A serving robot stands on three rocking arms. Each arm turns on a level pin, and this part holds that pin above the base plate.

- Pin: 12 mm diameter, axis 43 mm above the plate, kept by an 18 mm head at one end and an E-clip at the other.
- Arm: 38 mm wide over its bush flanges and 28 mm high, straight for 30 mm either side of the pin. It rocks 4° each way.
- Plate: 8 mm aluminium, which may be drilled, tapped and reamed.
- On one side of two of the arms a 150 mm wheel turns 28 mm from the arm's middle plane, its axle 84 mm from the pin and its tyre's edges rounded to a 4 mm radius. The pin's head, 3 mm high, is on that side.
- Load: the plate hangs from this part with the robot's weight on it, so the arm pushes the pin up with 420 N, with up to 18 N m that tilts the pin in its upright plane.
- The pin sets the wheel's heading, so it must be square to it within 0.25°, with any part on any plate.
- Dry indoor use; 300 a year.

The pin needs support on both sides of the arm, and its heading must be right without adjustment. I mill a U from 50 mm square bar in 6061-T6, 60 mm high.

The slot is 38.4 mm wide, which leaves the arm 0.4 mm of play and two ears of 5.8 mm. Load and tilting moment together put about 620 N on one ear, only 10 MPa on the pin's bore. The 50 mm width stays 3 mm clear of the wheel, and the pin's head, which reaches just as far as the tyre's rim (84 - 9 = 75 mm from the axle), clears the tyre's rounded edge by 1.7 mm. The floor is 13 mm thick and stays clear of the rocking arm.

Two M6 screws clamp it, and the plate hangs from them. The 420 N, and 18 N m about the fork's edge 25 mm away, pull with 1140 N, or 570 N on each; tightened to 6 N m, each clamps with about 5 kN. Two 5 mm dowels, 40 mm apart, locate it: one in a round hole, the other in a slot that points at the first. The slot is 0.03 mm wider than the dowel, about 0.04° of play, and forgives an error in the dowels' distance. So any fork fits any plate. Small chamfers lead in pin and dowels.

The model, in build123d:

```python
"""Pivot fork."""

from build123d import *

LEFT, RIGHT = 1, -1
SIDES = (LEFT, RIGHT)
ON = (Align.CENTER, Align.CENTER, Align.MIN)
UP = (0, 0, 1)
DOWN = (0, 0, -1)
CLEAR = {3: 3.4, 4: 4.5, 5: 5.5, 6: 6.6, 8: 9}  # clearance holes, ISO 273
LEAD_IN = 0.5
DOWEL_D = 5
PLATE_Z, PLATE_T = 24, 8
PLATE_TOP = PLATE_Z + PLATE_T
WHEEL_D = 150
AXLE_Z = WHEEL_D / 2
ARM_W = 36
PIN_D = 12
FORK_L, FORK_W, FORK_H, FORK_FLOOR, FORK_GAP = 50, 50, 60, 13, ARM_W + 2.4
FORK_OUT = FORK_W / 2
FORK_SCREWS, FORK_DOWELS, FORK_DOWEL_PROUD = [(16, 0), (-16, 0)], [(16, 12), (-16, -12)], 4  # the dowels aim the wheel within 0.15 degree
DOWEL_SLOT_W, DOWEL_SLOT_TRAVEL, DOWEL_SLOT_DEPTH = DOWEL_D + 0.03, 1, FORK_DOWEL_PROUD + 1


def at(point, z_dir=UP, x_dir=None):
    return (Plane(point, x_dir, z_dir) if x_dir else Plane(point, z_dir=z_dir)).location


def across(side, x, y, z):
    """A frame on the left or right whose z points outward and whose y points up."""
    return at((x, side * y, z), (0, side, 0), (-side, 0, 0))


def bores(points, d, z, depth=-1000):
    """Upright holes that start at height z and run down (or up) by depth."""
    return [Solid.make_cylinder(d / 2, abs(depth), Plane((x, y, z), z_dir=UP if depth > 0 else DOWN)) for x, y in points]


def holes(points, d):
    """Upright holes right through a piece."""
    return bores(points, d, 500)


def dowel_slot():
    first, second = (Vector(dowel) for dowel in FORK_DOWELS)
    with BuildSketch() as slot:
        SlotCenterPoint(second, second + (first - second).normalized() * DOWEL_SLOT_TRAVEL / 2, DOWEL_SLOT_W)
    return slot.sketch


with BuildPart() as part:
    Box(FORK_L, FORK_W, FORK_H, align=ON)
    with Locations((0, 0, FORK_FLOOR)):
        Box(FORK_L, FORK_GAP, FORK_H, align=ON, mode=Mode.SUBTRACT)
    chamfer([e for e in part.edges().filter_by(Axis.X).group_by(Axis.Z)[-1] if abs(e.center().Y) < FORK_OUT - 1], 1)
    with Locations(*(across(side, 0, FORK_OUT, AXLE_Z - PLATE_TOP) for side in SIDES)):
        CounterSinkHole(PIN_D / 2, PIN_D / 2 + LEAD_IN, FORK_OUT, 90)
    extrude(dowel_slot(), amount=DOWEL_SLOT_DEPTH, dir=UP, mode=Mode.SUBTRACT)
    chamfer(part.faces().sort_by(Axis.Z)[0].inner_wires()[0].edges(), LEAD_IN)
    with Locations(at((*FORK_DOWELS[0], 0), DOWN)):
        CounterSinkHole(DOWEL_D / 2, DOWEL_D / 2 + LEAD_IN, FORK_FLOOR, 90)
    add(holes(FORK_SCREWS, CLEAR[6]), mode=Mode.SUBTRACT)

result = part.part
```
